This is the tread of a small idler pulley that a hand-hauled chain runs over, 3,000 a year.

The chain has 3 mm wire, 16 mm pitch and links 12 mm wide outside. It wraps nearly half a turn and pulls with up to 340 N. Each link should bear on the tread, and the chain needs some room sideways because its load swings.

Datum is the pulley's axis. A 14 mm sleeve runs through the middle. A sheet flange closes each end and is fixed there for good; it is flat only out to a radius of 16.2 mm. The cheeks outside stand 35.5 mm apart, and the flanges take 2.6 mm at each side. The pulley hangs over a fire outdoors and is coated black in an oven after joining.

A plain cylinder lets the links settle at about 45 degrees, so that every one of them bears. That makes the drum a slice of stock steel tube, 32 mm across with a 2 mm wall, sawn 23 mm long and tumbled.

Its 16 mm radius lands just inside the flat of the flanges, where it is welded. Links lying at 45 degrees take up 9.4 mm of the width, which leaves nearly 7 mm on each side for the chain to wander. Drum and flanges together come to 28.2 mm, well inside the cheeks.

Once the flanges and sleeve are welded on, the drum is a closed chamber. A 3 mm hole through the wall at mid-width lets hot air out during welding and in the coating oven.

CAD program (FreeCAD, mm):

```python
"""Drum."""

import FreeCAD as App
import Part
from FreeCAD import Vector

DRUM_D, DRUM_WALL, DRUM_W = 32, 2, 23  # a slice of tube; on its plain tread the links lie at 45 degrees, and each one bears
DRUM_VENT = 3


def hoop(across, thick, high):
    outer = Part.makeCylinder(across / 2, high)
    inner = Part.makeCylinder(across / 2 - thick, high + 2, Vector(0, 0, -1))
    return outer.cut(inner)


vent = Part.makeCylinder(
    DRUM_VENT / 2,
    4 * DRUM_WALL,
    Vector(DRUM_D / 2 - 2 * DRUM_WALL, 0, DRUM_W / 2),
    Vector(1, 0, 0),
)
drum = hoop(DRUM_D, DRUM_WALL, DRUM_W).cut(vent)

result = drum
Part.show(result)
```
